The rear of our inspection probe is hard plastic, and technicians hold it for hours, so it needs a soft, non-slip skin. You design the half on the +Z side; the other half meets it at z = 0 along the top. The housing under it splits at the same plane and has to come apart for repair with the skin in place.

X is measured from the housing's front along the barrel's axis. The barrel is 27.2 mm across up to x = 50, where it steps down to 26.2 mm. Its rear end is a slightly crowned face, leaning forward at the top, that crosses the axis at about x = 93 with its normal 43° above the axis. A round keel, 19.4 mm across, runs along the barrel with its axis 10.5 mm below. A round tail, 19.6 mm across, comes out through the sloping end; its axis leaves the keel's at x = 100.5 and droops 19° toward the back. The whole probe may be 35 mm wide. We make 3,000 a year.

A skin in one piece would tie the housing's halves together. This one therefore ends at z = 0 and is bonded to its own half only.

It is TPU, injection moulded and pulled along Z like the shell beneath. At 1.5 mm thick it brings the barrel to 29.2 mm across, inside the 35 mm limit, and stands 1 mm proud of the body in front. The front edge sits behind the housing's 0.5 mm step, which covers the lower part of that edge so a finger is less likely to peel it. That face leans half a degree so that it leaves the mould, and its outer edge is rounded to 0.6 mm.

At the back the skin follows the sloping end and wraps over it with a 3 mm round, where the palm rests. Below, it stops 10.2 mm under the axis and is cut 0.1 mm clear of the keel and the tail, so it lies on the barrel without riding up.

CAD program (CadQuery, mm):

```python
"""Grip."""

import math
import cadquery as cq

DRAFT = 1
KEEL_Y = -10.5
KEEL_R = 9.7
BEND_X, DROOP = 100.5, 19  # the tail's axis leaves the keel's here
TAIL_R, TAIL_L = 9.8, 17
GRIP_X, GRIP_R, GRIP_EDGE_Y, GRIP_ROUND = 50, 14.6, -10.2, 3
GRIP_T = 1.5
SLOPE_X, SLOPE, CROWN_R = 94.9, 47, 100  # the rear face crosses the axis here
CLEARANCE = 0.1


def tan(degrees):
    return math.tan(math.radians(degrees))


def hump(inset):
    """The rear of the barrel with its sloping, crowned end: the grip's outside, less inset."""
    r, start, end = GRIP_R - inset, GRIP_X - 5, BEND_X + 15
    c, s = math.cos(math.radians(90 - SLOPE)), math.sin(math.radians(90 - SLOPE))
    crown = (
        cq.Workplane(cq.Plane((SLOPE_X, 0, 0), xDir=(-c, -s, 0), normal=(-s, c, 0)))
        .center(CROWN_R, 0)
        .circle(CROWN_R - inset)
        .extrude(75, both=True)
    )
    return (
        cq.Workplane(cq.Plane((start, 0, 0), xDir=(0, -1, 0), normal=(1, 0, 0)))
        .circle(r)
        .extrude(end - start)
        .intersect(crown)
        .faces(">X")
        .edges()
        .fillet(max(GRIP_ROUND - inset, 0.5))
    )


# The keel under the barrel and the drooping tail
keel = (
    cq.Workplane("YZ", origin=(GRIP_X - 5, KEEL_Y, 0))
    .circle(KEEL_R + CLEARANCE)
    .extrude(BEND_X - 1 - (GRIP_X - 5))
)
tail = (
    cq.Workplane("YZ", origin=(-26, 0, 0))
    .circle(TAIL_R + CLEARANCE)
    .extrude(26 + TAIL_L)
    .rotate((0, 0, 0), (0, 0, 1), -DROOP)
    .translate((BEND_X, KEEL_Y, 0))
)

# The grip's skin and all within it; its front face leans for the draft of the mould
behind_front = (
    cq.Workplane(
        cq.Plane((GRIP_X + 0.05, 0, 0), xDir=(0, 1, 0), normal=(1, 0, -tan(DRAFT / 2)))
    )
    .rect(60, 60)
    .extrude(100)
)
grip_outside = hump(0).intersect(behind_front).faces("<X").edges().fillet(0.6)

# seam along the top
half_space = cq.Workplane("XY", origin=(GRIP_X - 5, GRIP_EDGE_Y, 0)).box(
    70, 30, 20, centered=False
)

result = (
    grip_outside.intersect(half_space)
    .cut(hump(GRIP_T))
    .cut(keel)
    .cut(tail)
)
```
